Fitters tension a track belt with a grease gun, through a window in the track frame's outer wall. The window needs a removable cover against stones and mud.

Positions are from the window's centre, along the track and up:
- Window: 60 mm long, 46 mm high, in a flat 5 mm wall.
- Two M8 threads in the wall, at (50, 27) and (50, -19).
- Screw heads of 14 mm diameter stand on the wall at (-144, -58), (-92, -58) and (-40, -58).
- The wall starts to curve away 50 mm above the centre.

There is no load except flying stones. The grease valve stays inside the wall. 24 covers a year.

Nothing sticks out of the window, so a flat plate closes it. It is laser-cut from 3 mm S235: stiff enough for stones, with no folding.

The plate is 179 x 76 mm with 6 mm corners. It laps the window by 19 mm above and 11 mm below, and by more at the ends. Its lower edge is 34 mm below the centre, clear of the screw heads, whose tops are at 51 mm. Its upper edge, at 42 mm, stays on the flat of the wall.

Two 9 mm holes take the M8 screws with play for paint and for the wall's tolerance. Both are at one end, where the threads are, so a fitter has two screws to undo.

The part in CadQuery (millimetres):

```python
"""Valve cover. x runs along the track and z up; the window's centre is at x = -378, z = 180, and y = 0 is the middle of the plate's thickness."""

import cadquery as cq

VALVE_COVER_X, VALVE_COVER_Z, VALVE_COVER_SCREWS = (-492, -313), (146, 222), [(-328, 207), (-328, 161)]
COVER_T = 3
CLEAR = {3: 3.4, 4: 4.5, 5: 5.5, 6: 6.6, 8: 9, 10: 11, 12: 13.5, 16: 17.5, 20: 22}

cover = (
    cq.Workplane("XY")
    .box(VALVE_COVER_X[1] - VALVE_COVER_X[0], COVER_T, VALVE_COVER_Z[1] - VALVE_COVER_Z[0])
    .translate((sum(VALVE_COVER_X) / 2, 0, sum(VALVE_COVER_Z) / 2))
    .edges("|Y")
    .fillet(6)
    .copyWorkplane(cq.Workplane("XZ", origin=(0, -COVER_T / 2, 0)))
    .pushPoints(VALVE_COVER_SCREWS)
    .hole(CLEAR[8])
)

result = cover
```
